Sorted workpieces are pushed off a belt into three level chutes. Each chute's far end needs a support, 450 a year for all benches.

Height is from the top of the steel station plate. The chute's underside must be at 176.7 mm, or the work would catch as it leaves the belt. The chute is an aluminium channel, 63.5 mm wide with a 3 mm floor, and an end stop with a 3 mm foot is to be fixed through that floor into the support. The station plate is 4.8 mm thick and can take countersunk screws from below.

When a chute is full, a cylinder pushes the whole row against the stop with 100 N, along the chute. Assume that the support takes all of it. The stop must not twist.

The push along the chute decides the section. I use 20 x 40 mm slotted 6063 profile and set its 40 mm side along the push.

The section has two core holes, 20 mm apart, each the right size for an M5 thread. Tapped 15 mm deep at both ends, they give two screws at the foot and two at the head. The upper pair also keeps chute and stop from twisting, which a single screw would not.

With 100 N at the top, the foot sees 100 x 0.177 = 17.7 N m. Taken by the far screw alone, 30 mm from the tipping edge, that is 590 N, which an M5 bears easily.

The length is 176.74 mm. A saw stop repeats it, so all three chutes lie level with each other. Apart from sawing and tapping there is no machining, and the profile is anodised.

The model, in FreeCAD:

```python
"""Chute leg."""

import FreeCAD as App
import Part
from FreeCAD import Vector

X, Y, Z = Vector(1, 0, 0), Vector(0, 1, 0), Vector(0, 0, 1)


def both(size, middle=0):
    return (middle - size, middle + size)


STEEL = 4.76
CORE = {5: 4.2}
SLOT = {6: dict(mouth=6.2, lip=1.5, wide=11, straight=3.4, deep=6.2)}
POST = 20  # profile 20 x 20 slot 6
NEST = 185
CHUTE = (63.5, 19.05, 3)
CHUTE_STEP = 0.5
CHUTE_Z = NEST - CHUTE_STEP - CHUTE[2]


def upright_edges(shape):
    return [e for e in shape.Edges if abs(e.Vertexes[0].Z - e.Vertexes[-1].Z) > 0.1]


def rounded_bar(width, depth, radius, length):
    """A bar along z, centred on the origin, with rounded upright edges."""
    bar = Part.makeBox(width, depth, length, Vector(-width / 2, -depth / 2, 0))
    return bar.makeFillet(radius, upright_edges(bar))


def slot_corners(size):
    """Half of a T-slot as (across, depth), from its mouth to its floor."""
    s = SLOT[size]
    return [
        (s["mouth"] / 2, 0),
        (s["mouth"] / 2, s["lip"]),
        (s["wide"] / 2, s["lip"]),
        (s["wide"] / 2, s["straight"]),
        (s["wide"] / 2 - s["deep"] + s["straight"], s["deep"]),
    ]


def slot_cutter(size, length):
    """A T-slot that opens toward +y, its mouth on the origin."""
    half = slot_corners(size)
    points = [Vector(-u, -v, 0) for u, v in half] + [Vector(u, -v, 0) for u, v in half[::-1]]
    slot = Part.Face(Part.makePolygon(points + points[:1])).extrude(Z * length)
    return slot.makeFillet(0.4, [e for e in upright_edges(slot) if e.CenterOfMass.y < -0.1])


def make_chute_leg():
    length = CHUTE_Z - STEEL
    middles = both(POST / 2)
    slot = slot_cutter(6, length)
    cutters = [rounded_bar(7, POST - 6, 3, length)]
    for way in (1, -1):
        for x in middles:
            cutters.append(slot.rotated(Vector(), Z, 90 - 90 * way).translated(Y * (way * POST / 2) + X * x))
        cutters.append(slot.rotated(Vector(), Z, -90 * way).translated(X * (way * POST)))

    # a core hole in each cell, tapped in its foot and its head
    d = 5
    for x in middles:
        cutters.append(Part.makeCylinder(CORE[d] / 2, length, Vector(x, 0, 0)))
        for z, way in ((0, Z), (length, -Z)):
            cutters.append(Part.makeCylinder(d / 2, 3 * d, Vector(x, 0, z), way))

    return rounded_bar(2 * POST, POST, 1.5, length).cut(cutters).removeSplitter()


result = make_chute_leg()
Part.show(result)
```
